A drone motor turning at up to 4,000 rpm in damp air needs its shaft, 480 a year. Heights are from the motor's mounting face, above which a fixed spigot stands 1 mm. Two 6001 bearings of 12 mm bore sit at 4 to 12 and 18 to 26 mm, with a loose spacer between; their inner rings are 17.1 mm across. The rotor bell has a 12 mm bore from 26 to 38.5 mm, and a 3 x 3 x 10 mm key centred at 32 mm. An M6 screw in the upper end, its tip at 40.5 mm, draws the bell down through a cup with room up to 52.5 mm. The stack carries up to 340 N along the axis. Propeller torque passes from bell to propeller, not through the shaft. The bell's magnets meet the stator when it is still 20 mm above its seat, and by then the shaft must guide it.

The shaft clamps bearings, spacer and bell into one stack, so it has a head at the bottom and a thread at the top. The head is 17 mm across and touches only the bearing's inner ring. At 2.5 mm thick it clears the spigot by 0.5 mm. The screw loads it far more than the 340 N do: tightened to 5 N m, it pulls with about 4.2 kN and shears the head with 44 MPa, where 303 yields at about 110 MPa.

Stainless 303 resists damp and turns well. The bearing seat, at 12.005 mm, is turned with head and thread in one chucking, so they run true. Above the bearings the shaft drops to 11.98 mm, so the bell slides on by hand.

It ends at 50 mm. The bell then finds the shaft 24 mm above its seat, 4 mm before the magnets pull it sideways.

The key only makes shaft and bell turn together, and lets a hand on the bell hold the shaft while the screw is tightened. Its seat is 1.8 mm deep and ends at 37 mm, where the full thread begins.

CAD program (CadQuery, mm):

```python
"""Motor shaft. Its head bears on the lower bearing; the end screw draws bearings, spacer and bell against it. Through the key, a hand on the bell holds it for that screw."""

import cadquery as cq

PITCH = {2.5: 0.45, 3: 0.5, 4: 0.7, 5: 0.8, 6: 1.0}
LEAD_IN = 0.5
TOWER_H = 26
SHAFT_D = 12
BEARING_W = 8
BEARING_ZS = (4, TOWER_H - BEARING_W)
JOURNAL_D, SHAFT_TOP_D = SHAFT_D + 0.005, SHAFT_D - 0.02  # k5, and a slip fit in the bell
KEY_W = 3
KEY_L = 10
KEY_SEAT = 1.8
KEY_Z = 32
COLLAR_D, SHAFT_HEAD, SHAFT_END = 17, 2.5, 50           # the shaft guides the bell 4 mm before the magnets reach the iron


def tap_drill_depth(m, depth):
    return depth + 2 * PITCH[m]


def tapped(body, face, m, depth):
    """Blind threads, with the tap drill's run-out under them."""
    body = body.faces(face).workplane(origin=(0, 0, 0)).hole(m - PITCH[m], tap_drill_depth(m, depth))
    return body.faces(face).workplane(origin=(0, 0, 0)).hole(m, depth)


SHAFT_THREAD, JOURNAL_END = 13, TOWER_H - LEAD_IN
KEY_SEAT_FLOOR = SHAFT_D / 2 - KEY_SEAT


def make_key():
    return (
        cq.Workplane("YZ", origin=(KEY_SEAT_FLOOR, 0, KEY_Z))
        .slot2D(KEY_L, KEY_W, 90)
        .extrude(KEY_W)
    )


r, top, head, key = JOURNAL_D / 2, SHAFT_TOP_D / 2, BEARING_ZS[0], make_key()
shaft = (
    cq.Workplane("XZ")
    .polyline([(0, head - SHAFT_HEAD), (COLLAR_D / 2, head - SHAFT_HEAD), (COLLAR_D / 2, head), (r, head), (r, JOURNAL_END), (top, TOWER_H), (top, SHAFT_END - LEAD_IN),
               (top - LEAD_IN, SHAFT_END), (0, SHAFT_END)])
    .close()
    .revolve(360, (0, 0, 0), (0, 1, 0))
)
shaft = tapped(shaft, ">Z", 6, SHAFT_THREAD)
shaft = shaft.cut(key)

result = shaft
```
